Every other piece of the dancing doll hangs on her body, which her clothes hide completely. Please design it for 200 dolls a year.

Heights are from the hips, the body's lower end; positions are from the axis of the upright 2.5 mm steel rod that carries and turns her.

- The rod reaches 14.5 mm above the hips.
- Two upright 1.2 mm leg wires, 6 mm to each side and 4 mm to the rear, reach 8 mm up.
- Two level 1.2 mm arm wires come in from the sides at 46.7 mm, 3 mm to the rear, to within 1 mm of the middle.
- The bisque head has a 5.1 mm bore, 17 mm deep, and rests at 55.5 mm, with its bore 3 mm behind the rod.

The skirt's waist is 19 mm across inside, and a blouse 0.5 mm thick goes under it. The drive slips at about 2 N mm, so loads are slight. Her weight presses the drive together.

Nobody sees this body, so it can be a plain round form turned in beech and left solid, as her weight is wanted. Its axis stands 3 mm behind the rod, in line with the head and the arms.

It is 18 mm in diameter, which leaves room for the blouse inside the 19 mm waist, and straight for 45 mm. A cone then slopes to 11 mm at the shoulders, under the head. The neck is turned in one with it: a 5 mm peg, 11.5 mm long, which enters the head's 5.1 mm bore and leaves room for glue.

The wire and rod holes are drilled in a jig, 0.05 mm over size, for glue. The rod's hole is 2.55 mm and 14.5 mm deep, a glued area of about 115 mm², ample for 2 N mm. The leg holes keep 2.3 mm of wood outside them. The arm holes meet in the middle, so they form one straight passage.

The model, in build123d:

```python
"""Girl torso. The origin is on the body's own axis, 3 mm behind the rod's and 68 mm below the hips; y points to the rear."""

from build123d import *

SLIP = 0.05  # room for glue round the rod and the wires, on the diameter
DECK_TOP = 70
SHAFT_Z = 25
ECC_D = 16
ECC_OFF = 1.5
ECC_TOP = SHAFT_Z - ECC_OFF + ECC_D / 2  # top of the eccentric that turns and lifts her, at its lowest
ROD_D = 2.5
ROD_L = 120
FACING_T = 1
DISC_Z = ECC_TOP + FACING_T
ARM_WIRE_D = 1.2
GIRL_Y = 3
GIRL_BODY = ((0, 68), (9, 68), (9, 113), (5.5, 123.5), (2.5, 123.5), (2.5, 135), (0, 135))  # radius, height
GIRL_LEG_X = 6
GIRL_LEG_Y = 4
HIP_SOCKET = 8
GIRL_SHOULDER = Vector(15, GIRL_Y, 114.7)


def turned(profile):
    """A body of revolution about z from (radius, z) corners."""
    with BuildPart() as body:
        with BuildSketch(Plane.XZ):
            Polygon(*profile, align=None)
        revolve(axis=Axis.Z)
    return body.part


def bore(at, along, d, depth):
    """A flat-bottomed hole, to be subtracted."""
    return Solid.make_cylinder(d / 2, depth, Plane(at, z_dir=along))


GIRL_HIP_Z = GIRL_BODY[0][1]
GIRL_HOLES = [  # at, along, diameter, depth, about the torso's own axis
    ((0, -GIRL_Y, GIRL_HIP_Z), (0, 0, 1), ROD_D + SLIP, DISC_Z + ROD_L - DECK_TOP - GIRL_HIP_Z),
    *(((side * GIRL_LEG_X, GIRL_LEG_Y - GIRL_Y, GIRL_HIP_Z), (0, 0, 1), ARM_WIRE_D + SLIP, HIP_SOCKET) for side in (1, -1)),
    *(((side * 9, 0, GIRL_SHOULDER.Z), (-side, 0, 0), ARM_WIRE_D + SLIP, 9.5) for side in (1, -1)),
]

with BuildPart() as torso:
    add(turned(GIRL_BODY))
    for hole in GIRL_HOLES:
        add(bore(*hole), mode=Mode.SUBTRACT)

result = torso.part
```
